Two steel stub axles of 5.0 diameter point at each other inside a toy, one from each wheel. On their own they would tilt in their short bearings and jam. Design the piece that keeps them in line but lets them turn separately when the toy takes a corner.

From the middle, the stubs end at ±10, and their flanges begin at ±24.8. The food trough above leaves a radius of 4.3 round the axis. A paw on the toy bends the joint with 650 N mm, and the toy may fall 0.8 m onto a wheel. There is no lubricant, and washing water gets in. One per toy, 100,000 a year.

A plain tube does the job, and drawn brass is sold in this form. It only has to be sawn to length and tumbled to break the edges. Brass runs dry on steel and doesn't rust.

The length is 48, which covers 14 of each stub and leaves 0.8 to each flange. The bore is 5.1. That 0.1 of play over 14 lets a stub tilt by only about 0.4 degrees.

With 7.0 outside, the wall is 0.95 and the tube keeps 0.8 away from the room's limit. Its section modulus is 24 mm³, twice that of a 5 mm stub, so the tube isn't the weak link: 650 N mm makes 27 MPa. Hard-drawn stock is chosen so that it stays straight in a fall, which is to be tested.

The part in CadQuery (millimetres):

```python
"""Axle sleeve. A length of brass tube over both stubs. It turns with them, and slips on them only when the toy turns a corner."""

import cadquery as cq

AXLE_SLEEVE_D, AXLE_SLEEVE_WALL, AXLE_SLEEVE_L = 7.0, 0.95, 48.0  # hard-drawn tube, thick enough to stay straight when the toy is dropped on its wheels

sleeve = (
    cq.Workplane("YZ")
    .circle(AXLE_SLEEVE_D / 2)
    .circle(AXLE_SLEEVE_D / 2 - AXLE_SLEEVE_WALL)
    .extrude(AXLE_SLEEVE_L / 2, both=True)
)

result = sleeve
```
